- Task: lead spray liquid from a pipe into a hollow, turning reel shaft that it meets square. The shaft's hole there is called its outlet, though the liquid comes in through it.
- Datum: shaft axis and the centre of the shaft's outlet.
- Shaft: 25 mm bright stainless bar with a 12 mm radial outlet hole.
- Pipe: 21.3 mm outside, 3 mm wall, stainless, on the outlet's axis; its end stands 20 mm from the shaft axis.
- Pressure: 55 bar in use, parts to be good for 80 bar, which pushes the pipe off with up to 2.9 kN.
- Room: 40 mm along the shaft to each side of the outlet.
- Crop chemicals inside, damp air outside.
- 80 a year, two in each machine.

A 21.3 mm pipe is nearly as wide as the 25 mm shaft, so welding it straight on would leave a deep saddle joint to seal at 80 bar. A thick collar gives both joints a proper seat.

The collar is turned from 50 mm stainless 304 bar, the same family as shaft and pipe, so all three weld together. Its 25.2 mm bore slides along the shaft to the outlet and is welded there. A 21.5 mm socket, 5 mm deep on its centre line, locates the pipe end 20 mm from the axis. A 12 mm hole continues the shaft's outlet.

The length of 36 mm leaves 7.25 mm of metal on each side of the socket. The cross holes are drilled in a jig, so that they meet the bore square.

The part in build123d (millimetres):

```python
"""Outlet boss."""

import math
from functools import cache
from build123d import *

SHAFT = 25
PIPE = 21.3
OUTLET_D, OUTLET_L, OUTLET_SEAT, OUTLET_HOLE = 50, 36, 20, 12
UP = (0, 0, 1)
DOWN = (0, 0, -1)
RIGHT = (1, 0, 0)
FAR = 3500  # further than any piece reaches


def at(point, z=UP, x=None):
    """A place at point whose z axis points along z."""
    z = Vector(z)
    return Location(Plane(point, x_dir=x or (RIGHT if abs(z.X) < 0.5 else z.cross(Vector(DOWN))), z_dir=z))


def outline(plane, *corners, r=0):
    """A polygon with its corners rounded by r; a third number on a corner is its own radius."""
    points = [Vector(*tuple(c)[:2]) for c in corners]
    if sum(a.cross(b).Z for a, b in zip(points, points[1:] + points[:1])) < 0:
        points, corners = points[::-1], corners[::-1]
    with BuildSketch(plane, mode=Mode.PRIVATE) as shape:
        Polygon(*points, align=None)
        for p, c in zip(points, corners):
            if radius := c[2] if isinstance(c, tuple) and len(c) > 2 else r:
                fillet(shape.vertices().sort_by_distance(p)[0], radius)
    return shape.sketch


def ring(plane, d, bore=0):
    with BuildSketch(plane, mode=Mode.PRIVATE) as section:
        Circle(d / 2)
        if bore:
            Circle(bore / 2, mode=Mode.SUBTRACT)
    return section.sketch


def flat(z=0):
    return Plane.XY.offset(z)


def across(x=0):
    """The plane of y and z at x; it extrudes toward +x."""
    return Plane.YZ.offset(x)


def holes(plane, d, points, depth=FAR):
    """Holes at the points of a plane: right through, or depth to each side of it."""
    with Locations(*[plane.location * Pos(*p) for p in points]):
        Hole(d / 2, depth)


def blind_hole(place, *steps, point=140):
    """A drilled hole down the place's -z: (diameter, depth) of each step, the last with the drill's point."""
    corners, top = [(0, 0)], 0
    for d, depth in steps:
        corners += [(d / 2, -top), (d / 2, -depth)]
        top = depth
    with BuildPart(mode=Mode.PRIVATE) as hole:
        revolve(outline(Plane.XZ, *corners, (0, -top - steps[-1][0] / 2 * math.tan(math.radians(90 - point / 2)))), Axis.Z)
    add(hole.part.moved(place), mode=Mode.SUBTRACT)


@cache
def make_outlet_boss():
    with BuildPart() as boss:
        extrude(ring(flat(), OUTLET_D, SHAFT + 0.2), OUTLET_L / 2, both=True)
        blind_hole(at((OUTLET_D / 2, 0, 0), RIGHT), (PIPE + 0.2, OUTLET_D / 2 - OUTLET_SEAT), point=118)
        holes(across(OUTLET_D / 2), OUTLET_HOLE, [(0, 0)], OUTLET_D / 2)
    return boss.part


result = make_outlet_boss()
```
